- This is the lowest plate of a small quadcopter. It closes the joint where four arms meet. Datum: frame centre, x across, y aft.
- The arms lie on top of it, 5 mm thick, with axes from (0, ±14.5) outwards at 30.5° to x.
- An M3 screw holds each arm from below at (±19.8, ±26.2).
- A second screw at (±6.5, ±18.3) is already in place when this plate goes on. Its head, 5.7 mm across and 1.65 mm high, stands below the arm and must stay within reach of a key.
- Control-board screws, M3 countersunk, pass at (±15.25, ±15.25) and must end flush. Smaller boards use M3 at (±10, ±10).
- A rotor lifts with 16 N, 81.5 mm beyond the outer screw, and so presses each root down with about 84 N.
- 20,000 a year. The maker routes sheet, but not carbon or glass-epoxy.

The plate has to back up four arm roots and hide eight screw heads, so a flat sheet part is enough. I make it from 2.5 mm carbon fibre and epoxy sheet, of 60 GPa and 600 MPa, for which the plate is sized. The maker doesn't rout carbon, so the plate is bought in ready cut, from a shop that does. Phenolic laminate, the nearest sheet that the maker can cut, has only about 7 GPa and 100 MPa, a ninth of the stiffness and a sixth of the strength. That does for a trial build, not for flight.

The board screws set the thickness. A 90° countersink from 6.8 to 3.2 mm is 1.8 mm deep. In 2.5 mm that leaves 0.7 mm of straight hole, where 2 mm would leave 0.2.

Over the inner arm screws I cut 6 mm holes. Each takes a 5.7 mm head whole, which places the plate during assembly and leaves the head open to a key.

The outline covers only the joint, about 48 x 64 mm. It spreads at the corners to surround the outer screws and draws in to about 20 mm from the centre line between the arms. A six-sided window in the middle saves mass. The lower outer edge has a 0.3 mm chamfer.

The part in CadQuery (millimetres):

```python
"""Bottom plate."""

import math
import cadquery as cq

MOTOR_X, MOTOR_Y = 90, 67.5
ARM_ANGLE = 30.5
COS, SIN = math.cos(math.radians(ARM_ANGLE)), math.sin(math.radians(ARM_ANGLE))
ARM_LENGTH = MOTOR_X / COS
ROOT_Y = MOTOR_Y - ARM_LENGTH * SIN
BOTTOM_T = 2.5  # carbon fibre and epoxy sheet, 60 GPa and 600 MPa
M3_CLEAR = 3.2
SINK_D = 6.8
M3_HEAD_WAY = 6
EDGE = 0.3
OUTER_BOLT, INNER_BOLT = 23, 7.5  # from the root's point
STACK, MINI_STACK = 30.5, 20
WAIST_R = 95
BOTTOM_PLATE = [(0, -21.5, 6), (20.5, -32.5, 3), (24.6, -29.5, 2.5), (16.8, 0, WAIST_R), (24.6, 29.5, 2.5), (20.5, 32.5, 3), (0, 21.5, 6)]  # the +x half, with its waist
KEY_WINDOW = [(0, -10, 2), (5.3, -6.5, 2), (5.3, 6.5, 2), (0, 10, 2)]


def both(*points):
    """Each point and its mirror image on the right side."""
    return [(side * x, y) for x, y in points for side in (1, -1)]


def four(x, y):
    return both((x, -y), (x, y))


def across_y(half):
    """The corners of an outline that is symmetric about the y axis, from its +x half."""
    return [*half, *[(-x, y, r) for x, y, r in reversed(half) if x]]


def outline(corners):
    """A sketch from corners (x, y, radius)."""
    points = [corner[:2] for corner in corners]
    sketch = cq.Sketch().polygon([*points, points[0]])
    for x, y, radius in corners:
        sketch = sketch.vertices(cq.selectors.NearestToPointSelector((x, y, 0))).fillet(radius).reset()
    return sketch


def on_arm(distance):
    """The place on the left rear arm's centre line, so far from its root."""
    return distance * COS, ROOT_Y + distance * SIN


OUTER_BOLTS, INNER_BOLTS = four(*on_arm(OUTER_BOLT)), four(*on_arm(INNER_BOLT))
BOARD_BOLTS, MINI_BOLTS = four(STACK / 2, STACK / 2), four(MINI_STACK / 2, MINI_STACK / 2)

window = cq.Workplane("XY").placeSketch(outline(across_y(KEY_WINDOW))).extrude(BOTTOM_T)

plate = (
    cq.Workplane("XY")
    .placeSketch(outline(across_y(BOTTOM_PLATE)))
    .extrude(BOTTOM_T)
    .faces("<Z")
    .edges()
    .chamfer(EDGE)
    .cut(window)
)

# The heads of the inner arm screws lie in it, and are its pilots.
plate = (
    plate.faces(">Z")
    .workplane(origin=(0, 0, 0))
    .pushPoints(OUTER_BOLTS + MINI_BOLTS)
    .hole(M3_CLEAR)
    .faces(">Z")
    .workplane(origin=(0, 0, 0))
    .pushPoints(INNER_BOLTS)
    .hole(M3_HEAD_WAY)
)

result = (
    plate.faces("<Z")
    .workplane(origin=(0, 0, 0))
    .pushPoints(BOARD_BOLTS)
    .cskHole(M3_CLEAR, SINK_D, 90)
)
```
